A driverless pallet carrier has its steered drive wheel under a thick plate in the nose. This part is the upright wall that carries the plate's left edge and bounds the battery bay. Heights are from the floor, lengths from the vehicle's nose.

- Stands on a floor plate whose top is at 104; the front skirt ends at 309.
- Its rear edge meets a bulkhead at 875, which is 478 high there.
- The drive plate, 20 thick, meets its inner face at 330 to 350 high.
- A cover sheet crosses its line at 873 to 875, from 482 up.
- The battery slides out over it with its underside at 532.
- The bay's frame is held at 360 and 760, 501 high. The battery lock, with M6 threads, hangs inside at 587 and 639, 455 high.
- The outer face lies 458 from the centre line.
- Load: 3.7 kN upward at 485.
- Dry hall; 20 a year.

The wall works as a short cantilever from the bulkhead, so I make it one flat plate: S235, 10 mm, laser-cut and welded in. At the bulkhead it is 374 mm high. The wheel's load gives 3.7 kN × 390 mm / 233 cm³ = 6 MPa, so strength does not set the thickness. Ten millimetres gives a sound weld to the 20 mm drive plate and a full thread for the frame's screws.

It runs from 310 to 875 and from 104 up to 520, which leaves 12 mm under the passing battery. The last 10 mm at the rear stop at 478, so that the cover sheet can cross above.

Two M5 threads at 501 high hold the bay's frame. Two 6.6 mm holes at 455 high let M6 screws pass from outside into the lock. All four are drilled square to the face.

CAD program (build123d, mm):

```python
"""Left wall."""

from build123d import *

LEFT = (1, 0, 0)


def facing(point, way, across=None):
    """A place whose z points that way."""
    return Plane(origin=point, z_dir=way, x_dir=across).location


RAIL_TOP = 104
TOWER_END = 875
WALL_X, WALL_T, WALL_Y, WALL_TOP = 458, 10, 310, 520
TRAY_HALF = 415
TRAY_Z = 532
BOLT_L = 26
BATTERY_LOCK = Pos(TRAY_HALF + BOLT_L / 2 + 3, 613, TRAY_Z - 10)
BATTERY_LOCK_SCREWS = [facing((WALL_X, BATTERY_LOCK.position.Y + d, 455), LEFT) for d in (-26, 26)]
HOOD_Z = 482
COVER_T = 2
SILL_SCREWS = [facing((WALL_X + COVER_T, y, 501), LEFT) for y in (360, 760)]
CLEAR = {3: 3.4, 4: 4.5, 5: 5.5, 6: 6.6, 8: 9, 10: 11, 12: 13.5}
HERE = Location()
CUT = Mode.SUBTRACT


def side_plane(x):
    """Sketch in y and z; extrudes toward +x."""
    return Plane.YZ.offset(x)


def outline(points):
    with BuildLine(mode=Mode.PRIVATE) as line:
        Polyline(*points, close=True)
    face = Face(line.wire())
    add(face if face.normal_at().Z > 0 else -face)


def rod(d, z0, z1, places=(HERE,), mode=Mode.ADD):
    with Locations(*[p * Pos(0, 0, (z0 + z1) / 2) for p in places]):
        Cylinder(d / 2, abs(z1 - z0), mode=mode)


def drill(places, d, depth, start=0):
    """Holes down the screws' axes, from start to depth under their heads."""
    rod(d, -start, -depth, places, CUT)


side = 1

with BuildPart() as wall:
    with BuildSketch(side_plane(side * (WALL_X - WALL_T / 2))):
        outline([(WALL_Y, RAIL_TOP), (TOWER_END, RAIL_TOP), (TOWER_END, HOOD_Z - 4), (TOWER_END - 10, HOOD_Z - 4), (TOWER_END - 10, WALL_TOP),
                 (WALL_Y, WALL_TOP)])
    extrude(amount=WALL_T / 2, both=True)
    if side > 0:
        drill(SILL_SCREWS, 5, 14)
        drill(BATTERY_LOCK_SCREWS, CLEAR[6], 12)

result = wall.part
```
